This part carries a sheet-metal button box on the slanting top of a steel post, and the box's 10 mm cable passes through it into the post. With the middle of its upper face as origin, the post's end below is a rectangle of 80 mm in x by 160 mm in y with walls 3 mm thick; the box's 2 mm floor covers 260 x 188 mm and is held by four spacers with M5 studs, 6 mm long, at (±121, ±84), and a terminal strip in the box needs M4 screws at (±97, 78). An operator may push on the box with 200 N, the stand is used indoors, and 200 are built each year.

Since the box's floor is only 2 mm thick, the head has to hold the threads and take the push. It is a flat plate of S235, 280 x 190 x 5 mm, cut by laser, deburred and welded to the post.

The M5 studs pass the box's floor and have 4 mm left, so 5 mm of plate holds them without the tips showing below. The terminal strip's M4 threads are cut in the same plate.

The corner spacers stand 81 mm outside the post's wall. A 200 N push on one of them reaches the wall over a strip of plate about as wide as this lever, and bends it with 200 x 81 x 6 / (81 x 5²) = 48 MPa, far below what mild steel bears.

A 64 mm hole in the middle passes the cable and stays inside the post's 74 mm opening. The plate stands out 10 mm on each side of the box, where it has four 4.5 mm holes.

The model, in FreeCAD:

```python
"""Stand head. Here z = 0 is the middle of its lower face, 5 mm below the brief's origin."""

import FreeCAD as App
import Part
from FreeCAD import Vector

CLEAR = {3: 3.4, 4: 4.5, 5: 5.5, 6: 6.6, 8: 9, 10: 11, 12: 13.5, 16: 17.5}
BOX_SIZE = (264, 190, 78)
HEAD_T = 5
BOX_SCREWS = [(x, y) for x in (-121, 121) for y in (-84, 84)]
HEAD_HOLES = [(x, y) for x in (-134.5, 134.5) for y in (-87, 87)]
STRIP_Y = 78
STRIP_SCREWS = [(-97, STRIP_Y), (97, STRIP_Y)]


def drilled(shape, places, d, depth):
    return shape.cut([Part.makeCylinder(d / 2, depth, Vector(x, y, 0)) for x, y in places])


def rounded(width, height, r, thickness):
    plate = Part.makeBox(width, height, thickness, Vector(-width / 2, -height / 2, 0))
    corners = [e for e in plate.Edges if e.BoundBox.ZLength > thickness / 2]
    return plate.makeFillet(r, corners)


head = rounded(BOX_SIZE[0] + 16, BOX_SIZE[1], 4, HEAD_T)
head = drilled(head, BOX_SCREWS, 5, HEAD_T)
head = drilled(head, STRIP_SCREWS, 4, HEAD_T)
head = drilled(head, HEAD_HOLES, CLEAR[4], HEAD_T)
head = drilled(head, [(0, 0)], 64, HEAD_T)

result = head
Part.show(result)
```
